- Carries one motor of a racing quadcopter. One design must serve all four corners.
- Datum: motor axis, +x outward, mm.
- Motor foot on top: 17.4 diameter, four M2 screws from below on a 12 mm circle at 45° to x. Its shaft ends 1.5 below the foot, with a 4 mm clip.
- Three motor leads pass down in a 3.6 × 1.5 sleeve, long side along y, at x −6.1.
- Root: clamped between a plate and two posts, 5 across flats, by M2.5 screws at (−40.7, ±6.35).
- A speed controller's thermal pad presses on the underside at x −20.
- Loads at the motor: 3.3 N thrust; 50 N up or down in a crash, without permanent bend.
- The spinning motor shell, 17.4 diameter, should not be first to hit a wall.
- 20,000 a year. Carbon-fibre sheet can't be cut.

A crash decides the material. At the root screws the arm is 19.8 mm wide, 14.4 net of holes, so 50 N gives 50 × 40.7 / (14.4 × 2² / 6) = 212 MPa. 7075-T6 yields at about 480. In 1.5 mm sheet the stress would be 377 MPa, and the shaft's end would come flush with the underside; 2 mm covers it by 0.5 mm. Aluminium also draws heat from the controller.

At 20,000 a year a progressive die pays. It pierces and blanks the flat shape, which is then tumbled to remove burrs and anodised black.

The arm tapers 6.4° a side toward the motor, as the bending moment falls. It is symmetric about x, so it fits left and right. A 5.5 mm hole clears the shaft clip, and a 4.2 × 2.2 slot passes the leads. Round the outer half the pad grows to a 13.2 mm radius, 4.5 mm beyond the motor shell, and meets a wall before the shell does.

The part in build123d (millimetres):

```python
"""Arm."""

import math
from build123d import *

SHEET = 2
M25_HOLE, M2_HOLE = 2.7, 2.2
ARM_L = 40.7
ROOT_PITCH = 12.7
ROOT_END, ROOT_CORNER = 6, 4  # the heel behind the root screws
ARM_HALF, ARM_TAPER = 9.9, 6.4  # half width at the root screws; degrees a side
PAD_R, NECK_R = 11, 6
GUARD_R, GUARD_FROM, GUARD_TO, NOTCH_R, NOTCH_W = 13.2, 20, 88, 11.4, 1.7
CLIP_HOLE, PHASE_SLOT_X, PHASE_SLOT = 5.5, -6.3, (4.2, 2.2)
MOTOR_PCD, MOTOR_BOLTS = 12, 4  # foot of a 1306 motor: four M2 on a 12 mm circle


def sin(degrees):
    return math.sin(math.radians(degrees))


def cos(degrees):
    return math.cos(math.radians(degrees))


def tan(degrees):
    return math.tan(math.radians(degrees))


ROOT_HOLES = [(-ARM_L, -ROOT_PITCH / 2), (-ARM_L, ROOT_PITCH / 2)]
BOLT_HOLES = [(MOTOR_PCD / 2 * cos(45 + 90 * k), MOTOR_PCD / 2 * sin(45 + 90 * k)) for k in range(MOTOR_BOLTS)]


def outline(corners, plane=Plane.XY):
    """A face with straight sides and round corners (x, y, radius)."""
    bends = []
    for before, (x, y, r), after in zip(corners[-1:] + corners[:-1], corners, corners[1:] + corners[:1]):
        here = Vector(x, y)
        a, b = (Vector(before[:2]) - here).normalized(), (Vector(after[:2]) - here).normalized()
        half = math.acos(a.dot(b)) / 2
        bends.append((here + a * (r / math.tan(half)), here + (a + b).normalized() * (r / math.sin(half) - r), here + b * (r / math.tan(half)), r))
    edges = []
    for (start, middle, end, r), following in zip(bends, bends[1:] + bends[:1]):
        edges += [Edge.make_three_point_arc(start, middle, end)] if r else []
        edges.append(Edge.make_line(end, following[0]))
    face = Face(Wire(edges))
    return plane * (face if face.normal_at().Z > 0 else -face)


def arm_half(x):
    return ARM_HALF - (x + ARM_L) * tan(ARM_TAPER)


def paddle(root, inset, corner):
    """The arm's taper and motor pad, from x = root, drawn in by inset."""
    with BuildSketch() as sketch:
        add(outline([(root, inset - arm_half(root), corner), (0, inset - arm_half(0), 0), (0, arm_half(0) - inset, 0), (root, arm_half(root) - inset, corner)]))
        Circle(PAD_R - inset)
        fillet(sketch.vertices().filter_by_position(Axis.X, -PAD_R, -1), NECK_R + inset)
    return sketch.sketch


with BuildPart() as arm:
    with BuildSketch() as plan:
        add(paddle(-ARM_L - ROOT_END, 0, ROOT_CORNER))
        with Locations(Rot(Z=-GUARD_TO)):
            Circle(GUARD_R, arc_size=2 * GUARD_TO, align=None)
        fillet([v for v in plan.vertices() if abs(v.X - PAD_R * cos(GUARD_TO)) < 1e-3], 1.1)
        fillet([v for v in plan.vertices() if abs(v.X - GUARD_R * cos(GUARD_TO)) < 1e-3], 0.9)
        for side in (-1, 1):
            with Locations(Rot(Z=side * GUARD_FROM) * Pos(NOTCH_R + 5, 0)):
                SlotCenterToCenter(10, NOTCH_W, mode=Mode.SUBTRACT)
        fillet([v for v in plan.vertices() if v.X > PAD_R and abs(math.hypot(v.X, v.Y) - GUARD_R) < 1e-3], 1.4)
        with Locations((PHASE_SLOT_X, 0)):
            SlotOverall(*PHASE_SLOT, rotation=90, mode=Mode.SUBTRACT)
    extrude(amount=SHEET)
    Hole(CLIP_HOLE / 2)
    with Locations(BOLT_HOLES):
        Hole(M2_HOLE / 2)
    with Locations(ROOT_HOLES):
        Hole(M25_HOLE / 2)

result = arm.part
```
